For transport, a robot arm of 255 kg hangs in three sling legs. Two of them need a lug on the sides of its cast column. One lug carries up to 75 kg; double that for jerks, so 1.5 kN straight up.

The seat on the casting is a flat upright face about 81 mm wide, from 1 to 27 mm above the column's lower rim. It has two M8 threads 13 mm above the rim, 40 mm apart. The shackle is up to 16 mm thick and needs its centre at least 40 mm out from the seat to stay off the casting. No screw head may stand proud, because cables can brush past. The lugs stay on in service. Make it for 80 pieces a year.

Lifting pulls this lug up and tries to lever it off the wall, so I want one bent piece without a weld in the load path. It is cut by laser from 8 mm S235 and folded once, with a 10 mm inside radius.

The upright leg is 76 mm wide and 58 mm high. The upper leg reaches 62 mm out, with an 18 mm hole for the shackle at 44 mm. The shackle lifts from under the rim outside its hole, at worst at the very end of the leg. From there to the middle of the upright leg are 58 mm: 1,500 N x 0.058 m = 87 N m, which bends the full section with 107 MPa, less than half of what S235 bears before it yields.

The pull presses the lug against the seat's upper edge, 14 mm above the screws. With the pull 62 mm out from the seat, they then take 93 N m / 0.014 m = 6.6 kN between them, easy for two M8. Their heads are countersunk into the 8 mm plate and lie flush. Around the shackle's hole 9 mm of metal remain. The lug is painted.

CAD program (CadQuery, mm):

```python
"""Lifting lug."""

import cadquery as cq

CLEARANCE = {3: 3.4, 4: 4.5, 5: 5.5, 6: 6.6, 8: 9, 10: 11, 12: 13.5, 16: 17.5, 20: 22}  # ISO 273 medium
SUNK_HEAD = {4: 9, 5: 11.2, 6: 13.4, 8: 17.9, 10: 22.4, 12: 26.9}  # ISO 10642
TURRET_Z = 320
LUG_T = 8
LUG_R = 10
LUG_W = 76
LUG_H = 58
LUG_REACH = 62
LUG_SCREWS = [(-20, 333), (20, 333)]
LUG_EYE = (LUG_REACH - 18, 0)


def make_lifting_lug():
    outer_r = LUG_R + LUG_T
    return (
        cq.Workplane("XZ")
        .moveTo(0, 0)
        .lineTo(LUG_T, 0)
        .lineTo(LUG_T, LUG_H - outer_r)
        .tangentArcPoint((LUG_R, LUG_R))
        .lineTo(LUG_REACH, LUG_H - LUG_T)
        .lineTo(LUG_REACH, LUG_H)
        .lineTo(outer_r, LUG_H)
        .tangentArcPoint((-outer_r, -outer_r))
        .close()
        .extrude(LUG_W / 2, both=True)
        .copyWorkplane(cq.Workplane("YZ", origin=(LUG_T, 0, -TURRET_Z)))
        .pushPoints(LUG_SCREWS)
        .cskHole(CLEARANCE[8], SUNK_HEAD[8], 90)
        .copyWorkplane(cq.Workplane("XY", origin=(0, 0, LUG_H)))
        .pushPoints([LUG_EYE])
        .hole(18)
    )


result = make_lifting_lug()
```
